Design the 430 x 124 mm rear panel of an RF box, 400 a year, which lets warm air out of two bays (x 2 to 225 and 302 to 428) while keeping 13.56 MHz in. Measured from its lower left corner, seen from inside the box, M3 threads wait behind it at y 11 for x 26 to 404 in steps of 63 (base), at y 26 and 106 for x 11 and 419 (end walls), 234.5 and 311 (partitions), and at (206.1, 113.9) for a resistor, (42.3, 88.7) and (117.9, 88.7) for a bracket, and (54.9, 63.5) and (149.4, 57.2) for a choke. The lid lies on its upper edge at y 124 and needs M3 threads at the base's x positions, 11 mm inward of the outer face; the end walls' own flanges fill the first 18 mm at each end there.

The panel is a screen, a vent and a seam at once, so it is one sheet of 2 mm 5052, laser cut and folded, with a clear conductive coat. The M3 countersunk heads are 1.65 mm deep and sit flush in it.

Air leaves through 3.5 mm holes, small enough to hold back RF. They are staggered on a 6.3 mm grid in two fields, one per bay. The left field starts at (36, 32), which puts the bracket's and choke's screws exactly on vents, so those four need no holes of their own. The resistor's position also falls on the grid and is countersunk instead.

The upper edge folds inward into an 18 mm lip with seven press nuts for the lid. The lip runs from x 20 to 410, which leaves 2 mm to the end walls' flanges, and has round reliefs at both ends of the bend.

CAD program (build123d, mm):

```python
"""Rear panel."""

from build123d import *

X, Y, Z = Vector(1, 0, 0), Vector(0, 1, 0), Vector(0, 0, 1)
MIN, CENTER, MAX = Align.MIN, Align.CENTER, Align.MAX
CUT = Mode.SUBTRACT
CLINCH_HOLE = {3: 4.2, 4: 5.4, 5: 6.4}
SUNK_HOLE, SUNK_HEAD = {3: 3.6, 4: 4.8}, {3: 6.3, 4: 7.5}  # M3 to ISO 7046, M4 with the small JIS head
LENGTH = 430
DEPTH = 124
SHEET, LIP = 2, 18
SEAM = 11
SEAM_X = [LENGTH / 2 + 63 * i for i in range(-3, 4)]
SEAM_Y = (26, 106)
PANEL_BASE = [(x, SEAM) for x in SEAM_X]
PANEL_WALL = [(x, y) for x in (SEAM, LENGTH - SEAM) for y in SEAM_Y]
PANEL_LIPS = [(20, 301), (318, 410)]
VENT, VENT_STEP, VENT_Y, VENT_ROWS = 3.5, 6.3, 32, 14
HF_FIELD, LF_FIELD = (36, 28), (322.5, 14)


def vent(column, row, field=HF_FIELD):
    return field[0] + column * VENT_STEP, VENT_Y + row * VENT_STEP


REAR_BLEED = vent(27, 13)
REAR_MOTOR_WALL = [(234.5, y) for y in SEAM_Y]
DIVIDE_X = 311
REAR_DIVIDE = [(DIVIDE_X, y) for y in SEAM_Y]


def seats(way, level, points):
    """Places that look along way, on the plane square to it at that level."""
    k = [abs(c) for c in way].index(1)
    return [Plane((*p[:k], level, *p[k:]), x_dir=Z if k == 0 else X, z_dir=way).location for p in points]


def holes(d, places, depth=SHEET):
    with Locations(*places):
        Hole(d / 2, depth)


def countersinks(size, places):
    with Locations(*places):
        CounterSinkHole(SUNK_HOLE[size] / 2, SUNK_HEAD[size] / 2, SHEET, 90)


def fold(edge, out, up, length, height, t):
    """A bend at an inside radius of one thickness, and its leg; edge is the middle of the sharp outside corner."""
    with BuildSketch(Plane(edge, x_dir=out, z_dir=out.cross(up))) as section:
        with Locations((-2 * t, 2 * t)):
            Circle(2 * t)
            Circle(t, mode=CUT)
            Rectangle(2 * t, 2 * t, align=(MIN, MAX), mode=Mode.INTERSECT)
        with Locations((0, 2 * t)):
            Rectangle(t, height - 2 * t, align=(MAX, MIN))
    extrude(section.sketch, length / 2, both=True)


def flange(edge, out, up, length, height=LIP, relief=False):
    """Folds the sheet's edge that faces out toward up. Without reliefs the whole edge is set back."""
    with Locations(Plane(edge, x_dir=out, z_dir=out.cross(up))):
        Box(2 * SHEET, SHEET, length + 2 * SHEET if relief else 2 * LENGTH, align=(MAX, MIN, CENTER), mode=CUT)
        if relief:
            holes(SHEET, seats(Y, 0, pair((-2 * SHEET, 0), length + SHEET)))
    fold(edge, out, up, length, height, SHEET)


def around(size):
    return -size / 2, size / 2


def pair(centre, span):
    return [(centre[0], centre[1] + s) for s in around(span)]


vents = [vent(i, j, field) for field in (HF_FIELD, LF_FIELD)
         for j in range(VENT_ROWS) for i in range(j % 2, field[1], 2)]
with BuildPart() as panel:
    Box(LENGTH, DEPTH, SHEET, align=MIN)
    flange((LENGTH / 2, DEPTH, 0), Y, Z, PANEL_LIPS[1][1] - PANEL_LIPS[0][0], relief=True)
    holes(CLINCH_HOLE[3], seats(Y, DEPTH, [(x, SEAM) for x in SEAM_X]))
    countersinks(3, seats(-Z, 0, PANEL_BASE + PANEL_WALL + REAR_MOTOR_WALL + REAR_DIVIDE + [REAR_BLEED]))
    holes(VENT, [v for v in vents if v != REAR_BLEED])

result = panel.part
```
